A clear plastic hood covers a cart's gearmotor, and one of its three fixing points is at the motor's free end. Design the part that links the two.

Datum: the motor's end face and axis. The face is flat and 119 mm across. It offers a single M6 thread, 14 mm deep, 6 mm below the axis. Two tie-bolt recesses, 17 mm wide, lie 52 mm to either side of the axis. The hood's underside is 94 mm above the axis. Its M6 screw comes from above, 22 mm out from the end face.

The hood comes off for service, and nobody can reach beneath it to hold a nut. Someone may lean on it with 100 N, and the motor vibrates. We make 200 a year.

An angle of 3 mm S235 does the job: a long leg flat on the motor's end and a short lip under the hood. It is laser-cut, folded once, tumbled and powder-coated.

The long leg is 114 mm high. It hangs from the hood's underside to 20 mm below the motor's axis, so its 6.6 mm hole meets the thread 14 mm above the lower edge. At 52 mm wide it passes between the tie-bolt recesses. A second 6.6 mm hole higher up is spare.

The lip sticks out 35 mm. Its 8.7 mm hole, 22 mm from the motor, takes a self-clinching M6 nut, so the hood's screw needs no hand underneath.

Leaning on the hood puts 100 N × 22 mm = 2.2 N·m into the long leg, or 32 MPa across its 6.6 mm holes. The single motor screw has only 3 mm of sheet to clamp, which makes it prone to loosening, so a wedge-locking washer goes under its head.

The model, in CadQuery:

```python
"""Cover bracket. Hangs from its top at y = 0, with z = 0 against the motor's end."""

import cadquery as cq

SHEET = 3
BRACKET_W, BRACKET_H, BRACKET_LIP, BRACKET_HOLES = 52, 114, 35, (27, 100)
TOP_HOLE = 22
CLEAR = {4: 4.5, 5: 5.5, 6: 6.6, 8: 9, 10: 10.5, 12: 13}  # clearance holes
CLINCH = {4: (5.4, 7.9, 2), 6: (8.7, 11, 4)}  # self-clinching nuts: hole, body, height

result = (
    cq.Workplane("YZ")
    .moveTo(-BRACKET_H, 0)
    .lineTo(-2 * SHEET, 0)
    .tangentArcPoint((0, 2 * SHEET), relative=False)
    .lineTo(0, BRACKET_LIP)
    .lineTo(-SHEET, BRACKET_LIP)
    .lineTo(-SHEET, 2 * SHEET)
    .tangentArcPoint((-2 * SHEET, SHEET), relative=False)
    .lineTo(-BRACKET_H, SHEET)
    .close()
    .extrude(BRACKET_W / 2, both=True)
    .edges("|Z and <Y")
    .fillet(6)
    .copyWorkplane(cq.Workplane("XY", origin=(0, 0, SHEET)))
    .pushPoints([(0, -drop) for drop in BRACKET_HOLES])
    .hole(CLEAR[6])
    .copyWorkplane(cq.Workplane("XZ", origin=(0, -SHEET, 0)))
    .pushPoints([(0, TOP_HOLE)])
    .hole(CLINCH[6][0])
)
```
